Design the plate that carries one router spindle up and down: 72 a year.

Zero is midway between the two rails, at the front faces of the blocks and the lower blocks' height. Four blocks, 44 mm wide, stand at x = ±75 mm, at heights 0 and 160 mm. Each has M5 threads, 6 mm deep, on 32 mm across and 36 mm up. The ball nut's housing is 88 mm wide. Its front face is 45 mm forward, with M6 threads at x = ±33 mm, heights 168.5 and 192.5 mm. The screw's fixed lower support, also 88 mm wide, reaches 41 mm forward at heights -4 to 16 mm; the slide runs past it, from 46 mm up to 116 mm down.

The spindle clamp's rear face is 70 mm forward. It needs M8 threads at x = ±83 mm, heights -86 and -36 mm, and 8 mm pins at height -61 mm. On the right side, a switch strip needs M5 at heights 72 and 208 mm, 31 mm forward. Both sides need M5 for a cover at height 47 mm, 50.5 mm forward.

The cutter pushes sideways with 300 N at height -233 mm. The drive pushes with 2.3 kN steadily, and with 7.9 kN at its peak. Nothing may rise above 229 mm.

Every kilogram here is lifted by the Z motor and carried by the bridge. The slide is therefore milled from aluminium 6061-T6: about 9 kg, against 26 kg in steel.

It is 207 mm wide, 330 mm high and 70 mm thick, and ends 9 mm under the limit. That thickness brings the clamp to its place, and makes a stiff body for a load far below the blocks. A channel 96 mm wide and 45 mm deep takes the nut housing, with 4 mm on each side, and leaves a 25 mm web for its screws. It runs from end to end, so the slide clears the screw's support too. The housing's four M6 screws must be class 10.9, at 14 N m on hardened washers: they press with 56 kN, which at a friction of 0.15 holds 8.4 kN, just over the drive's peak. Class 8.8 would hold only 6 kN.

The block screws are sunk 45 mm, so they too grip 25 mm, and M5 x 30 reaches 5 mm into the 6 mm threads. At the left, a lip 4 mm high bears on the blocks' outer sides and sets the slide square. The right pair is free to follow its rail.

Pressed pins locate the clamp, so a spindle can come off and return to its line.

The part in build123d (millimetres):

```python
"""Z slide. Its back, on the four blocks, lies on z = 0, with a shoulder for the left two; the channel takes the screw.
The origin is at mid-height, 55 mm above the brief's zero; y points up and z forward."""

from types import SimpleNamespace as Sizes
from build123d import *

RIGHT = (1, 0, 0)
LEFT = (-1, 0, 0)
UP = (0, 0, 1)
ON = (Align.CENTER, Align.CENTER, Align.MIN)


def grid(xs, ys):
    return [(x, y) for x in xs for y in ys]


def pair(half, middle=0):
    return (middle - half, middle + half)


def row(count, pitch, middle=0):
    return [middle + (k - (count - 1) / 2) * pitch for k in range(count)]


G_HALF, G_THREE_QUARTER, G_ONE = 20.955, 26.441, 33.249
PITCH = {3: 0.5, 4: 0.7, 5: 0.8, 6: 1, 8: 1.25, 10: 1.5, 12: 1, 20: 2.5, G_HALF: 1.814, 22: 1.5, 24: 3, G_THREE_QUARTER: 1.814, G_ONE: 2.309}
CLEARANCE = {3: 3.4, 4: 4.5, 5: 5.5, 6: 6.6, 8: 9, 10: 11, 20: 23}
COUNTERBORE = {5: 9.5, 6: 11, 8: 14, 10: 18}
PRESS = {8: 7.97, 10: 9.97, 16: 15.97}
DOWEL_ROOM = 13
PLATE = 12
FLANGE = 25
GROUND_OFF = 0.5
X_GUIDE = Sizes(size=30, length=3400, w=28, h=26, pitch=80, screw=8, sunk=12, screw_l=25, block=(97, 60, 45), gap=6, holes=(20, 20), thread=8, depth=10)
Z_GUIDE = Sizes(size=20, length=400, w=20, h=17.5, pitch=60, screw=5, sunk=8.5, screw_l=20, block=(77, 44, 30), gap=4.6, holes=(18, 16), thread=5, depth=6)
PAD_T = 16 - GROUND_OFF
LIFT = Sizes(name="Z", d=20, lead=5, journal=15, end=12, thrust=(35, 22), tail=(15, 35, 11), shoulder=29, locknut=(25, 12, 1),
             bracket=(100, 90, 110), window=(48, 33, 95), passage=44, bolt=8, bolts=grid(pair(37), (42, 80)), foot=20, bolt_l=35,
             cap=(60, 8), cap_circle=48, small=5, cap_l=16, nut=(36, 40), nut_flange=(58, 10, 44), nut_circle=47, nut_l=20,
             nut_bolt=6, nut_angles=[*row(3, 45), *row(3, 45, 180)],  # DIN 69051-5, hole pattern 1
             dowels=grid(pair(37), (61,)), support_dowels=pair(12),
             housing=(88, 26, 30, 45), carry=6, carries=grid(pair(33), pair(12)), support=(45, 26, 20), support_x=26, support_l=35,
             gap=26, buffer=(15, 25), buffers=grid(pair(37), (12,)), coupling=(39, 36), coupling_z=76, circlip=(14.3, 18.7, 1),
             motor=(90, 10, 138, 29), pilot=80, motor_circle=100, motor_bolt=6, motor_l=20, shaft=(14, 30))
Z_UP = 40
Z_DOWN = 110
Z_OVERRUN = 6  # past each end of the stroke: a switch trips, and the drive brakes in 4 mm
SWITCH_POST = (50, 60, 8)
BEAM_Y = 980
SADDLE_BACK = BEAM_Y - PAD_T - X_GUIDE.block[2] + GROUND_OFF
SADDLE_FRONT = SADDLE_BACK - FLANGE
HEAD_BASE = (220, 550, 20)
BLOCK_SHOULDER = 4
Z_SEAT = SADDLE_FRONT + GROUND_OFF - HEAD_BASE[2]
Z_RAIL_X = 75
Z_BLOCKS = (1165, 1325)
Z_BRACKET = 1440
Z_NUT = Z_BRACKET - LIFT.gap - Z_UP - Z_OVERRUN - LIFT.housing[3] / 2
SLIDE, SLIDE_Z, CHANNEL = (207, 330, 70), 1220, (96, 45)
SLIDE_BACK = Z_SEAT - Z_GUIDE.block[2]
LIMIT_STRIP, LIMIT_SCREWS = (38, Z_UP + Z_DOWN + 2, 3), grid((-12,), pair(68))
Z_SWITCH = (SLIDE[0] / 2 + LIMIT_STRIP[2] + 1.5, SADDLE_FRONT - SWITCH_POST[1], 1270)
LIMIT_AT = (SLIDE_BACK - LIMIT_STRIP[0] / 2, Z_SWITCH[2] + (Z_DOWN - Z_UP) / 2)
CLAMP = (124, 72, 80)
CLAMP_Z = 1064
CLAMP_BOLTS = grid(pair(83), (15, 65))
CLAMP_DOWELS = grid(pair(83), (CLAMP[2] / 2,))
SPINDLE_Y = SLIDE_BACK - SLIDE[2] - CLAMP[1]
CARRIER_Z = CLAMP_Z + CLAMP[2]
COVER_SCREWS = [(795, 1212), (SPINDLE_Y - 44, CARRIER_Z + PLATE / 2)]


def seat(x, y, z, way=UP, across=None):
    """A place whose z points that way; on an upright face its y points up."""
    return Plane((x, y, z), across or (RIGHT if way[2] else Vector(UP).cross(Vector(way))), way).location


def block(xs, ys, zs, mode=Mode.ADD):
    with Locations((min(xs), min(ys), min(zs))):
        Box(*(abs(b - a) for a, b in (xs, ys, zs)), align=Align.MIN, mode=mode)


def rod(d, z0, z1, spots=((0, 0),), mode=Mode.ADD):
    with Locations(*[(x, y, min(z0, z1)) for x, y in spots]):
        Cylinder(d / 2, abs(z1 - z0), align=ON, mode=mode)


def bore(d, z0, z1, spots=((0, 0),)):
    rod(d, z0, z1, spots, Mode.SUBTRACT)


def holes(d, spots=((0, 0),)):
    with Locations(*spots):
        Hole(d / 2)


def drill(d, depth, points, way):
    """Holes into the face that looks that way."""
    with Locations(*[seat(*p, way) * Pos(0, 0, -depth) for p in points]):
        Cylinder(d / 2, depth, align=ON, mode=Mode.SUBTRACT)


def tap(d, depth, points, way):
    """Blind threads, drilled three pitches deeper."""
    drill(d, depth, points, way)
    drill(round(d - PITCH[d], 1), depth + 3 * PITCH[d], points, way)


def level(spots, z):
    return [(x, y, z) for x, y in spots]


def shifted(spots, dx, dy):
    return [(x + dx, y + dy) for x, y in spots]


def block_holes(guide):
    return grid(pair(guide.holes[0]), pair(guide.holes[1]))


SLIDE_BOLTS = [(x + across, z + along) for x, z in grid(pair(Z_RAIL_X), Z_BLOCKS) for along, across in block_holes(Z_GUIDE)]
SLIDE_GRIP = 25

(w, h, t), flank = SLIDE, Z_RAIL_X + Z_GUIDE.block[1] / 2
with BuildPart() as slide:
    block(pair(w / 2), pair(h / 2), (-BLOCK_SHOULDER, t))
    block((-flank, w / 2), pair(h / 2), (-BLOCK_SHOULDER, 0), Mode.SUBTRACT)
    Box(CHANNEL[0], h, CHANNEL[1], align=ON, mode=Mode.SUBTRACT)
    with Locations(*level(shifted(SLIDE_BOLTS, 0, -SLIDE_Z), t)):
        CounterBoreHole(CLEARANCE[5] / 2, COUNTERBORE[5] / 2, t - SLIDE_GRIP)
    holes(CLEARANCE[LIFT.carry], shifted(LIFT.carries, 0, Z_NUT - SLIDE_Z))
    tap(8, 17, level(shifted(CLAMP_BOLTS, 0, CLAMP_Z - SLIDE_Z), t), UP)
    bore(PRESS[8], t - DOWEL_ROOM, t, shifted(CLAMP_DOWELS, 0, CLAMP_Z - SLIDE_Z))
    tap(5, 9, [(w / 2, z - SLIDE_Z, SLIDE_BACK - y) for y, z in shifted(LIMIT_SCREWS, *LIMIT_AT)], RIGHT)
    y, z = COVER_SCREWS[0]
    for way in (LEFT, RIGHT):
        tap(5, 12, [(way[0] * w / 2, z - SLIDE_Z, SLIDE_BACK - y)], way)

result = slide.part
```
